Each of three wrist motors in a robot's elbow drives a long shaft through a 1:1 spur pair, and this is the gear on the motor's side. It sits on a 21.98 mm shaft with a 6 × 6 × 20 mm key, whose middle lies 13 mm behind the front face of the toothed band. The mating wheel has 44 teeth of module 1.5, 15 mm wide, with its axis 66 mm away. Behind the band there are 13 mm before a fixed plate. The pair runs in semi-fluid grease at up to 5,000 rpm, with a peak of 5.5 N m. With three in every robot, 450 are needed a year.

A 1:1 pair at 66 mm centres means 44 teeth of module 1.5 again, 69 mm over the tips. The peak puts 5.5 / 0.033 = 167 N on the teeth, under 20 MPa at their roots on a 15 mm face. Long running decides the material: 16MnCr5, turned, broached, hobbed and case-hardened, with a ground bore.

The 20 mm key is longer than the toothed band. I therefore add a 34 mm hub, 11 mm long, which makes the gear 26 mm long in all. It covers the whole key and stays 2 mm off the plate behind. The key then bears with about 14 MPa at the peak.

The bore is 22 mm. An M5 set screw in the middle of the hub, opposite the keyway, holds the gear along the shaft. The hub's 6 mm wall gives it thread.

The model, in CadQuery:

```python
"""Wrist pinion."""

import math
import cadquery as cq

KEY_WIDTH, KEY_HEIGHT, KEY_DEPTH = 6, 6, 3.5  # DIN 6885: height, depth in the shaft
LEAD_IN = 0.5
WRIST_MODULE, WRIST_TEETH, WRIST_FACE = 1.5, 44, 15  # the three spur pairs are alike
WHEEL_D = WRIST_MODULE * (WRIST_TEETH + 2)
PINION_BORE = 22
HUB_D, PINION_LENGTH = 34, 26
PINION_HOLE_D, PINION_HOLE_DEPTH, PINION_HOLE_Z = 5, 9, 20.5


def polar(radius, angle):
    return radius * math.cos(math.radians(angle)), radius * math.sin(math.radians(angle))


def gap_edge(module, teeth, radius, backlash=0):
    """The angle from the middle of a tooth gap to its involute flank, 20 degrees; the backlash is in modules."""
    base = module * teeth / 2 * math.cos(math.radians(20))
    rolled = [math.tan(a) - a for a in (math.acos(min(base / radius, 1)), math.radians(20))]
    return math.degrees((math.pi / 2 + backlash) / teeth + rolled[0] - rolled[1])


def tooth_gaps(module, teeth, width):
    """The gaps between involute teeth, with a tooth on x and a backlash of 0.08 module."""
    pitch = module * teeth / 2
    base, root, tip = pitch * math.cos(math.radians(20)), pitch - 1.25 * module, pitch + 1.15 * module
    low = max(base, root + 0.3 * module)

    def flank(radius, side):
        return polar(radius, side * gap_edge(module, teeth, radius, 0.08))

    gap = (
        cq.Workplane("XY")
        .moveTo(*flank(root, 0.8))
        .lineTo(*flank(root, -0.8))
        .lineTo(*flank(low, -1))
        .threePointArc(flank(pitch, -1), flank(tip, -1))
        .lineTo(*flank(tip, 1))
        .threePointArc(flank(pitch, 1), flank(low, 1))
        .close()
        .extrude(width)
        .val()
    )
    return cq.Workplane("XY").polarArray(0, 180 / teeth, 360, teeth).eachpoint(lambda loc: gap.moved(loc))


# The turned piece, with a lead-in on each edge
bore_r, hub_r, wheel_r = PINION_BORE / 2, HUB_D / 2, WHEEL_D / 2
pinion = (
    cq.Workplane("XZ")
    .polyline([
        (bore_r + LEAD_IN, 0),
        (wheel_r - LEAD_IN, 0),
        (wheel_r, LEAD_IN),
        (wheel_r, WRIST_FACE - LEAD_IN),
        (wheel_r - LEAD_IN, WRIST_FACE),
        (hub_r, WRIST_FACE),
        (hub_r, PINION_LENGTH - LEAD_IN),
        (hub_r - LEAD_IN, PINION_LENGTH),
        (bore_r + LEAD_IN, PINION_LENGTH),
        (bore_r, PINION_LENGTH - LEAD_IN),
        (bore_r, LEAD_IN),
    ])
    .close()
    .revolve(360, (0, 0), (0, 1))
)

pinion = pinion.cut(tooth_gaps(WRIST_MODULE, WRIST_TEETH, WRIST_FACE))

# Keyway
keyway_top = PINION_BORE / 2 + KEY_HEIGHT - KEY_DEPTH + 0.3
pinion = pinion.cut(
    cq.Workplane("XY").box(keyway_top, KEY_WIDTH, PINION_LENGTH, centered=(False, True, False))
)

# Tapped hole through the hub wall, opposite the keyway
pinion = pinion.cut(
    cq.Workplane("YZ", origin=(-hub_r - 0.5, 0, PINION_HOLE_Z))
    .circle(PINION_HOLE_D / 2)
    .extrude(PINION_HOLE_DEPTH + 0.5)
)

result = pinion
```
